Design the carrier that holds a mower's blade motor and slides vertically to set the cutting height, 35 mm in all. Heights are from the motor's mounting face.

- Motor: 52 mm across, 50 mm tall, shaft down. 18 mm spigot, 1.6 mm deep; four M4 screws on a 38 mm circle, with a sealing ring under each head.
- Shaft: 10 mm, sealed by a 10 × 17 × 3 ring below the motor.
- Guide: a 61.24 mm bore that bears on the carrier from 40 mm up. A slot of 8.5 mm stops rotation. Its foot carries the carrier at the lowest cut, where the cam has a gap.
- A rubber lip wipes the outside from 0.6 to 35.6 mm; its free diameter is 59.2 mm.
- The carrier hangs by a 4 mm steel pin, 94 mm up, on a cam inside it at 22 to 26 mm radius. Load 21 N: unit, spring and seal drag.
- A 6 mm lead leaves opposite the pin, 47 mm up.
- Wet clippings below, dry electronics above.

The outside has two jobs, so it has two shapes. From 40 mm up it is a true 61.0 mm cylinder, which leaves 0.12 mm a side in the guide. Two side jaws of the mould form it, so it needs no draft. Below that it tapers by about half a degree and comes from one cavity, without a parting line under the rubber lip. The lip still presses by at least 0.4 mm there.

Glass-filled PBT takes up little water, so the sliding diameter keeps its size. The wall is 2.9 mm low down and 2.3 mm at the rim, with 1.2 to 1.7 mm of air round the motor.

The 3 mm floor centres the motor's spigot and has four screw holes. Under it a boss holds the shaft seal against a shoulder.

An 8 mm boss outside grips the pin and also runs in the guide's slot, on whose foot it rests at the lowest cut. The pin reaches inward to the cam. A 10 mm slot, open at the top, lets the lead in as the motor is lowered.

CAD program (FreeCAD, mm):

```python
"""Motor cup. Its upper half, which slides in the guide, is a plain cylinder; its lower half, which the seal wipes, is drafted. Its floor holds the spindle's seal.
Heights here are from the ground at the highest cut, so the motor's mounting face lies at z = 89."""

import math
import FreeCAD as App
import Part
from FreeCAD import Vector

WALL = 3.0
PRESS = 0.04
SPINDLE_SEAL_D, SPINDLE_SEAL_T, SPINDLE_SEAL_Z = 17, 3, 84  # the seat of a radial shaft seal 10 x 17 x 3
CUP_R, CUP_FOOT, CUP_WAIST, CUP_TOP, RIDER_Z, RIDER_D, LEAD_Z = 30.5, 86, 129, 188, 183, 4, 136
MOTOR_SCREW_R = 19
MOTOR_PILOT = 18
SIDE_VIEW = App.Placement(Vector(0, 0, 0), App.Rotation(Vector(1, 0, 0), 90))  # (x, z) outlines, drawn out along -y


def slope(degrees):
    return math.tan(math.radians(degrees))


def polar(radius, degrees, x=0, y=0):
    return x + radius * math.cos(math.radians(degrees)), y + radius * math.sin(math.radians(degrees))


def peg(x, y, d, z0, z1, at=App.Placement()):
    """A round boss or core pin, d across, from z0 to z1."""
    return Part.makeCylinder(d / 2, z1 - z0, Vector(x, y, z0)).transformed(at.toMatrix())


def turned(section):
    """A section of corners (r, z), revolved about the z axis."""
    points = [Vector(r, 0, z) for r, z in section]
    face = Part.Face(Part.makePolygon(points + points[:1]))
    return face.revolve(Vector(0, 0, 0), Vector(0, 0, 1), 360)


def slot_cut(half, foot, radius, side, reach=45):
    top = half + (200 - foot) * slope(0.5)
    points = [Vector(x, y, -side * 20) for x, y in [(-half, foot), (half, foot), (top, 200), (-top, 200)]]
    slot = Part.Face(Part.makePolygon(points + points[:1])).extrude(Vector(0, 0, -side * (reach - 20)))
    corners = [e for e in slot.Edges
               if abs(e.CenterOfMass.y - foot) < 0.01 and abs(abs(e.CenterOfMass.x) - half) < 0.01]
    return slot.makeFillet(radius, corners).transformed(SIDE_VIEW.toMatrix())


def motor_screws():
    return [polar(MOTOR_SCREW_R, 45 + 90 * k) for k in range(4)]


floor, seat, gland, spigot = CUP_FOOT + WALL, SPINDLE_SEAL_Z, SPINDLE_SEAL_D / 2, MOTOR_PILOT / 2 + 0.05
foot = CUP_R - (CUP_WAIST - CUP_FOOT) * slope(0.52)
cup = turned([(gland - 2, seat - 1.2), (gland + 2.5, seat - 1.2), (gland + 2.7, CUP_FOOT), (foot - 1.2, CUP_FOOT), (foot, CUP_FOOT + 2.2), (CUP_R, CUP_WAIST), (CUP_R, CUP_TOP), (CUP_R - 2.3, CUP_TOP), (CUP_R - 3.3, floor),
              (spigot + 0.4, floor), (spigot, floor - 0.4), (spigot, seat + SPINDLE_SEAL_T + 0.3), (gland, seat + SPINDLE_SEAL_T - 0.3), (gland, seat), (gland - 2, seat)])
cup = cup.fuse(peg(0, RIDER_Z, 8, CUP_R - 2, CUP_R + 6.5, SIDE_VIEW)).removeSplitter()
cup = cup.cut([peg(0, RIDER_Z, RIDER_D - PRESS, 25, CUP_R + 6.5, SIDE_VIEW), slot_cut(5, LEAD_Z - 4, 4, 1)])
cup = cup.cut([peg(x, y, 4.5, CUP_FOOT, floor) for x, y in motor_screws()])

result = cup.removeSplitter()
Part.show(result)
```
